The upper-arm link of an exoskeleton has a sliding length setting. We need the outer half of its housing, which also holds that setting. 40 a year, dry hall, in plain view.

x runs down the arm from the shoulder pivot, z outward from the plane of two 6 mm rods, 24 mm apart, which end at x 172. A fixed block sits on the rods from x 86.5 to 98.5, 34 wide, top at z 4.4, with an M4 thread at x 91. A slider, drawn at its longest setting, runs from x 138.5 to 207, up to 34 wide, top at z 4.5, with an M4 thread at x 200. Your part travels with the slider, 40 mm toward the shoulder in 10 mm steps, and there passes under a plate at z 8. The rods' holder, 40 wide and up to z 7.5, ends at x 44.

The inner half follows your outline and has a 1.5 mm high lip on the joint plane, 1.1 mm thick, with its outer face 1.4 mm inside the outline. Lifting loads stay in the rods; along them it holds about 5 N.

Since the cover moves with the slider and the block stays put, the cover itself can be the index. One M4 screw at x 200 fixes it to the slider. A row of five holes, 10 mm apart from x 91 to 131, lets a second screw lock it to the block at any setting. The holes are 5 mm, which leaves 5 mm between them, plenty for 5 N. They are that wide because the end wall has no gap at either end of the travel: at the longest setting it touches the block at x 86.5, at the shortest the rods' holder at x 44. Sintering is good to about 0.3 mm, and in a 4.3 mm hole the screw has only 0.15 mm of play, so at these two settings hole and thread might not line up; 5 mm gives it 0.5 mm. The hole at x 200 is 4.3 mm, since the slider can be moved to meet it.

It is a shallow visible shell in small numbers, so I choose sintered PA12, sanded and painted. The wall is 2.5 mm. The top is at z 7, so the inside rests on the slider at 4.5 and the outside passes 1 mm under the plate.

The outline is 44 mm wide, from x 84 to a round tip at 228, with a 5 mm edge radius along the sides and the tip that will not catch a sleeve. The end at x 84 is rounded to 1 mm, over the top and down both corners, because a sharp edge there can catch one; the inner half follows the outline at these corners. The end wall has half-round openings with 0.25 mm round each rod. A 1.8 mm deep rebate inside the rim takes the other half's lip and locates the two.

The model, in FreeCAD:

```python
"""Arm cover."""

import FreeCAD as App
import Part
from FreeCAD import Vector

HANDS = (1, -1)
DOWN = Vector(0, 0, -1)

ROD_D = 6
ROD_PITCH = 24
ARM_X, ARM_W, ARM_Z, ARM_EDGE, ARM_WALL = (84, 228), 44, (-13, 7), 5, 2.5  # set short, the cover passes under the outer plate
END_EDGE = 1  # round the end toward the shoulder, so that it catches no sleeve
INDEX_X = 91
INDEX_PITCH = 10
INDEX_COUNT = 5
INDEX_HOLE = 5  # the end wall stops the travel, so the M4 screw needs more play than the sintering's 0.3 mm
TIP_SCREW_X = 200


def arm_outline(inset):
    x0, x1 = ARM_X[0] + inset, ARM_X[1] - ARM_W / 2
    r = ARM_W / 2 - inset
    sides = Part.makePolygon([Vector(x1, r, 0), Vector(x0, r, 0), Vector(x0, -r, 0), Vector(x1, -r, 0)])
    tip = Part.Arc(Vector(x1, -r, 0), Vector(x1 + r, 0, 0), Vector(x1, r, 0)).toShape()
    return Part.Face(Part.Wire(sides.Edges + [tip]))


def arm_body(high, inset):
    top = high - inset
    body = arm_outline(inset).extrude(Vector(0, 0, top))
    edges = [e for e in body.Edges
             if abs(e.CenterOfMass.z - top) < 1e-3 and e.CenterOfMass.x > ARM_X[0] + inset + 1e-3]
    return body.makeFillet(ARM_EDGE - inset, edges)


high = ARM_Z[1]
index_xs = [INDEX_X + k * INDEX_PITCH for k in range(INDEX_COUNT)]

skin, room = arm_body(high, 0), arm_body(high, ARM_WALL)
end_edges = [e for e in skin.Edges
             if abs(e.CenterOfMass.x - ARM_X[0]) < 1e-3 and e.CenterOfMass.z > 1e-3]
half = skin.makeFillet(END_EDGE, end_edges)  # all but the edge on the joint plane
half = half.cut(arm_outline(ARM_WALL / 2 - 0.1).extrude(Vector(0, 0, 1.8)))
half = half.cut(room)

drills = [Part.makeCylinder((ROD_D + 0.5) / 2, ARM_WALL + 1, Vector(ARM_X[0], s * ROD_PITCH / 2, 0), Vector(1, 0, 0))
          for s in HANDS]
drills += [Part.makeCylinder(INDEX_HOLE / 2, ARM_WALL + 1, Vector(x, 0, high), DOWN) for x in index_xs]

# tip screw, with a countersink
r, mouth = 4.3 / 2, 5 / 2
sink = mouth - r
drills.append(Part.makeCone(mouth, r, sink, Vector(TIP_SCREW_X, 0, high), DOWN))
drills.append(Part.makeCylinder(r, ARM_WALL + 1 - sink, Vector(TIP_SCREW_X, 0, high - sink), DOWN))

for drill in drills:
    half = half.cut(drill)

result = half.removeSplitter()
Part.show(result)
```
